A vertical servo on a moving carriage needs a cover against paste and fingers; two vented side sheets will be welded to its ends. Heights count from the carriage's level datum and depths forward from the front face of its back plate, which is 306 mm wide, 12 mm thick and ends at height 317. The motor is 60 mm square, centred 29 mm forward, and reaches height 313. An 8 mm cable crosses in front of it, centred 79 mm forward at height 208. A valve box stands with its rear face 96 mm forward and its top at 186, and no gap should show behind it. A fixed canopy hangs above at 341. The cover must come off without removing box or canopy; 120 are made yearly.

The way out decides the shape: the cover can only rise, then draw forward between box and canopy. Its lower edge is at 172, which hides the gap behind the box with 14 mm of overlap. Its top is at 323, 18 mm under the canopy. So it lifts the 14 mm it needs with 4 mm to spare.

The front face stands 86.5 mm forward. Inside, that leaves 2 mm to the cable; outside, 9.5 mm to the box.

One blank of 1.5 mm DC01 forms front, sloping brow and top with two bends, and is powder coated. The brow goes 24 mm back over 30 mm of height. The top runs back over the 12 mm plate and clears it by 4.5 mm.

The width is 306.5 mm, 0.5 mm more than the back plate, so that the side sheets slide over the plate's edges. At an equal 306 mm, about 0.08 mm of powder inside each side sheet would leave 305.84 mm for a 306 mm plate, and the cover would jam. The extra width leaves 0.34 mm of play; the screws through the side sheets into the plate's edges then draw them flat. Cut edges are chamfered 0.25 mm, since the cover is handled at every service.

The model, in build123d:

```python
"""Z cover. Lifts under the canopy until it clears the head box, and then draws off forward."""

from build123d import *

def pair(half, middle=0):
    return (middle - half, middle + half)


SKIN = 1.5
SHEET_BREAK = 0.25  # chamfer on the cut edges of the sheets that a hand meets
Z_BASE_W = 306
Z_BASE_T = 12
Z_COVER_D = 86.5
Z_COVER_Z = (172, 323)
Z_COVER_BEVEL = (24, 30)
Z_COVER_PLAY = 0.5  # lets the powder-coated side sheets slide over the back plate


def raise_from(plane, sketch, span, mode=Mode.ADD):
    """Extrudes a sketch between two heights over a plane."""
    extrude(plane.offset(min(span)) * sketch, amount=max(span) - min(span), dir=plane.z_dir, mode=mode)


def prism(plane, corners, span, mode=Mode.ADD):
    """An extruded polygon; a corner's third value is its radius."""
    with BuildSketch() as outline:
        Polygon(*[corner[:2] for corner in corners], align=None)
        for corner in corners:
            if len(corner) > 2:
                fillet(outline.vertices().sort_by_distance((*corner[:2], 0))[0], corner[2])
    raise_from(plane, outline.sketch, span, mode)


def fold(plane, corners, thick, span, radii=None):
    """Bent sheet. The corners run along one face with the metal on their left; bends have an inner radius of one thickness."""
    points = [Vector(*corner) for corner in corners]
    lefts = [Vector(-(b - a).Y, (b - a).X).normalized() for a, b in zip(points, points[1:])]
    near, far = [corners[0]], [tuple(points[0] + lefts[0] * thick)[:2]]
    for point, before, after, radius in zip(points[1:], lefts, lefts[1:], radii or [thick] * len(points)):
        outside = before.cross(after).Z > 0
        inner = point + (before + after) * (thick / (1 + before.dot(after)))
        near.append((point.X, point.Y, radius + thick * outside))
        far.append((inner.X, inner.Y, radius + thick * (not outside)))
    prism(plane, [*near, corners[-1], tuple(points[-1] + lefts[-1] * thick)[:2], *far[::-1]], span)


def break_edges(sheet, thick):
    """Chamfers outline and openings of a sheet on both sides. Round holes stay square, to seat clinch nuts and fittings."""
    cut, skin = [], set()
    for face in sheet.faces():
        if 2 * face.area / sum(edge.length for edge in face.edges()) < 1.1 * thick:
            cut += face.edges()
        else:
            skin.update(face.edges())
    chamfer([edge for edge in cut if edge in skin and not edge.is_closed], SHEET_BREAK)


def z_cover_outline():
    (low, top), (back, down) = Z_COVER_Z, Z_COVER_BEVEL
    return [(Z_BASE_T, top), (back - Z_COVER_D, top), (-Z_COVER_D, top - down), (-Z_COVER_D, low)]


with BuildPart() as cover:
    fold(Plane.YZ, z_cover_outline(), SKIN, pair((Z_BASE_W + Z_COVER_PLAY) / 2))
    break_edges(cover, SKIN)

result = cover.part
```
